- Closes the back of a floor cleaning robot over its motor driver; carries the main switch and charging socket.
- Datum: the frame's rear face on the centre line at floor level; x rearward, y right, z up (mm).
- Frame: four M4 nuts, y ±62, z 255 and 425.
- Outer surface: x 58 at z 178, radius 276 across, leaning 3.8° forward going up; tucks in below to z 157.
- Neighbours: side covers at y ±82 and a top cover at z 495, with 0.8 mm gaps.
- Driver: y ±46, z 265 to 415, 29 deep, needs air.
- Switch: snaps into 19.2 × 12.9 at y 33, z 210. Socket: 13 mm thread at y 59, z 210. Neither may stand out of the surface.
- A 28 mm hose passes near y −49, z 208 and moves several millimetres.
- Black, splashed, warmed by the driver. Yearly need: 1,500.

The cover holds a snap-in switch and sits over a warm driver, so I choose PC-ABS, which is tougher and softens later than ABS. It is moulded in black and needs no paint.

Switch and socket share a well whose floor lies at x 40. The surface is at about x 50 over the middle of the socket, but falls to 47.1 at the outer edge of its cap, which is 19 mm across and 6 mm high and ends at x 46. That leaves 1.1 mm; a floor at x 41 would leave 0.1 mm, less than a moulding's tolerance. The well's walls flare by 2° and leave the mould with the cover.

Four wells run from the skin to the frame face. They sink the screw heads on 2.5 mm floors and keep the cover off the driver. Eight slots, about 79.5 × 4 mm at the skin, lie between z 300 and 389, directly behind the driver, and let its heat out. Plain slots would let splashes straight through to the driver, so each has a hood over it, 2.5 mm thick, closed above and at the sides and open underneath. The hoods' flat fronts stand 7 mm out of the skin in the middle and about 10 mm at the ends, and none reaches beyond x 57, so they stay inside the cover's own x 58 lower down.

The mould's inner half forms the slots and the hollows of the hoods, so both widen inward by 1°. Under each hood the mould's halves shut on each other and need a slope of at least 4°, so the lip ends 0.5 mm above the slot's lower edge: a level splash finds 0.5 mm open instead of 4. Water thrown up from below can still get in under a lip. Between skin and lip about 4 mm stays open in the middle and 7 mm at the ends, so the hood leaves the air as much room as the slot.

The hose has a rounded opening of about 47 × 39 mm. That leaves about 5.5 mm above and below for its movement, and more at the sides. The skin is 3 mm thick with 1.2 mm inside corners.

The part in CadQuery (millimetres):

```python
"""Rear cover. The frame's rear face, the brief's x 0, lies at x = 175 here; y and z are the brief's."""

import math
import cadquery as cq

FAR = 600
WALL, THIN, SEAM, DRAFT, SLIGHT = 3, 2.5, 0.8, 1, 0.6  # the last two are degrees of draft
THIN_ROOT_R = 1.2
FRAME_T = 3
CLEAR = {3: 3.4, 4: 4.5, 5: 5.5, 6: 6.6}  # clearance holes
BODY_PLAN = [(-92, -91, 119, 0), (92, -105, 105, 276), (92, 105, 105, 0), (-92, 91, 119, 500)]
BODY_Z = 178
BODY_TOP = 545
TUCK_Z = 157
TUCK_IN = 13
TUCK_R = 10
BODY_TAPER, BODY_SHIFT = 5.9, 2.1  # degrees: the walls lean in, and the whole body leans back
PANEL_HALF = 82
TRIM_AT = (-184, 0, 413)
TRIM_SLOPE = 11.3
TRIM_W = 6
VENTS = [(-40, 40, z, z + 4.5, 1.8) for z in range(300, 390, 12)]
SKIN_X = 233  # the skin on the centre line at BODY_Z
HOOD_OUT, HOOD_LIFT = 7, 0.4  # a hood's reach from the skin, and its lip's height over the vent's lower face, which gives the mould's halves 4 degrees to shut on
REAR_SCREWS = [(y, z) for y in (-62, 62) for z in (255, 425)]
SOCKET_X, SWITCH_AT, SOCKET_AT, HOSE_SLOT = 215, (33, 210), (59, 210), (-76, -28, 188, 228, 18)
REAR_X = 172


def tan(degrees):
    return math.tan(math.radians(degrees))


def rect(x0, x1, y0, y1, r):
    return [(x0 + r, y0 + r, r, 0), (x1 - r, y0 + r, r, 0), (x1 - r, y1 - r, r, 0), (x0 + r, y1 - r, r, 0)]


def outline(plan, inset=0):
    """The closed line round a plan's corner circles, moved inward by inset."""
    sides = []
    for (x, y, r, bulge), (x2, y2, r2, _) in zip(plan, plan[1:] + plan[:1]):
        a, b = cq.Vector(x, y), cq.Vector(x2, y2)
        run, way = (b - a).Length, (b - a).normalized()
        out = cq.Vector(way.y, -way.x)
        if bulge:
            foot = ((bulge - r) ** 2 - (bulge - r2) ** 2 + run ** 2) / (2 * run)
            centre = a + way * foot - out * math.sqrt((bulge - r) ** 2 - foot ** 2)
            first, last = (a - centre).normalized(), (b - centre).normalized()
        else:
            centre, slope = None, (r - r2) / run
            first = last = way * slope + out * math.sqrt(1 - slope ** 2)
        sides.append((a, r, first, b, r2, last, centre, bulge))
    edges = []
    for before, (a, r, first, b, r2, last, centre, bulge) in zip(sides[-1:] + sides, sides):
        start, end = a + first * (r - inset), b + last * (r2 - inset)
        turn = first - before[5]
        middle = a + cq.Vector(turn.y, -turn.x).normalized() * (r - inset)
        edges.append(cq.Edge.makeThreePointArc(a + before[5] * (r - inset), middle, start))
        if bulge:
            middle = centre + (first + last).normalized() * (bulge - inset)
            edges.append(cq.Edge.makeThreePointArc(start, middle, end))
        else:
            edges.append(cq.Edge.makeLine(start, end))
    return cq.Wire.assembleEdges(edges)


def stack(plan, levels, plane="XY"):
    """A solid through a plan at each (height, inset) or (height, inset, shift along x)."""
    place = cq.Location(cq.Plane.named(plane))
    wires = [
        outline(plan, inset).moved(place * cq.Location(cq.Vector(shift[0] if shift else 0, 0, z)))
        for z, inset, *shift in levels
    ]
    return cq.Workplane(obj=cq.Solid.makeLoft(wires, True))


def drafted(plan, start, end, inset=0, draft=DRAFT):
    """A plan in y and z drawn from start to end along x, narrowing toward the end; a negative draft widens it."""
    return stack(plan, sorted([(start, inset), (end, inset + abs(end - start) * tan(draft))]), "YZ")


def taper(d, start, end, draft=DRAFT):
    """A round boss or core pin on the z axis, d across at start and narrowing toward the end."""
    length = end - start
    return cq.Solid.makeCone(d / 2, d / 2 - length * tan(draft), length, cq.Vector(0, 0, start))


def corners(part, where):
    """A part's sharp inside corners whose middles pass a test."""
    solid = part.solids().val()

    def sharp(edge):
        faces = edge.ancestors(solid, "Face").Faces()
        if len(faces) != 2 or edge.Length() <= 0.01:
            return False
        middle = edge.positionAt(0.5)
        if not where(middle):
            return False
        one, other = [face.normalAt(middle) for face in faces]
        return math.degrees(one.getAngle(other)) > 26 and solid.isInside(middle + (one - other).normalized() * 0.05)

    return part.edges().filter(sharp)


def body_level(z, inset=0):
    return z, inset + (z - BODY_Z) * tan(BODY_TAPER), (z - BODY_Z) * tan(BODY_SHIFT)


def body_form(inset=0, top=BODY_TOP + 20):
    """The robot's whole body, moved inward by inset and tucked in below BODY_Z."""
    form = stack(BODY_PLAN, [(TUCK_Z - 2, TUCK_IN + inset * 1.2), (BODY_Z, inset), body_level(top, inset)])
    return form.edges().filter(lambda edge: abs(edge.Center().z - BODY_Z) < 0.01).fillet(TUCK_R - inset)


def above_trim(rise):
    plane = cq.Plane(TRIM_AT, (1, 0, tan(TRIM_SLOPE)), (-tan(TRIM_SLOPE), 0, 1))
    return cq.Workplane(plane).workplane(offset=rise).rect(2 * FAR, 2 * FAR).extrude(FAR)


def socket_well(grow=0):
    y0, y1, z = SWITCH_AT[0] - 14, SOCKET_AT[0] + 14, SWITCH_AT[1]
    well = drafted(rect(y0, y1, z - 15, z + 15, 5), SOCKET_X - grow, 250, -grow, -2)
    return well.faces("<X").edges().fillet(THIN_ROOT_R + grow)


def vent_form(vent, grow=0):
    """A vent with the hollow of its hood or, grown by a wall, the hood's outside; both narrow outward."""
    y0, y1, z0, z1, r = vent
    _, inset, shift = body_level(z0)
    skin, low = SKIN_X + shift - inset, z0 + HOOD_LIFT * bool(grow)
    form = drafted(rect(y0 - grow, y1 + grow, low, z1 + grow, r + grow * 0.4), skin - 14, skin + HOOD_OUT - THIN + grow)
    return form.faces(">X").edges().fillet(THIN_ROOT_R)


bosses = cq.Workplane("YZ", origin=(REAR_X + FRAME_T, 0, 0)).pushPoints(REAR_SCREWS)
mid_wall = body_form(WALL / 2)

part = (
    socket_well(THIN)
    .union(bosses.eachpoint(lambda loc: taper(12.4, 0, 70, -SLIGHT).moved(loc), True))
    .intersect(mid_wall)
    .union(body_form().cut(body_form(WALL)))
)
for vent in VENTS:
    part = part.union(vent_form(vent, THIN).cut(mid_wall))  # hoods keep splashes off the driver
part = corners(part, lambda point: point.x > 100).fillet(THIN_ROOT_R)

panel = cq.Workplane("XY", origin=(100, 0, TUCK_Z)).box(
    FAR - 100, 2 * PANEL_HALF - SEAM, FAR - TUCK_Z, centered=(False, True, False)
)
part = (
    part.intersect(panel)
    .cut(above_trim(TRIM_W / 2 - SEAM))
    .cut(socket_well())
    .cut(drafted(rect(*HOSE_SLOT), 245, 205))
)
for vent in VENTS:
    part = part.cut(vent_form(vent))
part = (
    part.cut(bosses.eachpoint(lambda loc: taper(8.4, THIN, 80, -SLIGHT).moved(loc), True))
    .cut(bosses.circle(CLEAR[4] / 2).extrude(5, both=True))
    .cut(cq.Workplane("YZ", origin=(SOCKET_X, *SWITCH_AT)).box(19.2, 12.9, 8))
    .cut(cq.Workplane("YZ", origin=(SOCKET_X, *SOCKET_AT)).circle(6.6).extrude(4, both=True))  # 13 mm panel hole of an SP13 socket
)

result = part
```
